An insulated cabinet door needs a soft seal along each of its two upright edges, where it meets horizontal seals of the same section at the corners. It sits on a steel flange 18 mm wide. Its centreline runs 9.5 mm from the flange's inner edge and is 641 mm long between the corner points. Screw heads 5.5 mm across and 2.4 mm high stand on the flange, 12.5 mm from that inner edge and 180 mm either side of the middle. With the door shut, 8.1 mm remains between flange and cabinet. Only a 40 N magnet at one edge holds the door, so the seal must press lightly. It meets warm, moist air during a 120 °C disinfection cycle. Two per cabinet and 600 cabinets make 1,200 a year.

With one magnet holding the door, a solid strip squeezed all round would push it open. A thin lip folds instead. The seal stands 10 mm high in the 8.1 mm gap, so its lip, 0.8 mm thick at the tip and nearly 1.2 mm at the root, bends down by 1.9 mm.

EPDM stands the heat and moisture, and a constant section is cheapest extruded and cut. The profile is 15 mm wide, which fits the 18 mm flange. A foot 6.5 mm wide is glued along the inner side. Beside it the section is hollow, 3 mm high and 7.2 mm wide, so it passes over the screw heads without notches. The outer leg ends 0.2 mm above the flange and can be lifted to reach the screws.

Both ends are mitred at 45°. The strip is 656 mm long on its outer edge and meets its neighbours at the corners.

CAD program (CadQuery, mm):

```python
"""Short seal, drawn lying along x.

z = 0 is the flange's face and y = 0 the seal's centreline, 9.5 mm from the flange's inner edge; the door's outer edge lies toward +y.
"""

import cadquery as cq

LINER_H = 622
SEAL_W = 15
SEAL_H = 10
SEAL_OUT = 9.5

SEAL_SECTION = [(-SEAL_W / 2, 4.2), (-SEAL_W / 2, 0), (-1, 0), (-1, 1.2), (-5.7, 1.2), (-5.7, 3), (6.2, 3), (6.2, 0.2), (SEAL_W / 2, 0.2),
                (SEAL_W / 2, 4.8), (-3, SEAL_H), (-3.4, SEAL_H - 0.7), (5.3, 4.6), (5.3, 4.2)]
length = LINER_H + 2 * SEAL_OUT

mitre = (
    cq.Workplane("XY")
    .polyline([
        (-length / 2 - SEAL_W, SEAL_W),
        (-length / 2 + SEAL_W, -SEAL_W),
        (length / 2 - SEAL_W, -SEAL_W),
        (length / 2 + SEAL_W, SEAL_W),
    ])
    .close()
    .extrude(SEAL_H)
)

strip = (
    cq.Workplane("YZ")
    .polyline(SEAL_SECTION)
    .close()
    .extrude(length, both=True)
    .intersect(mitre)
)

result = strip
```
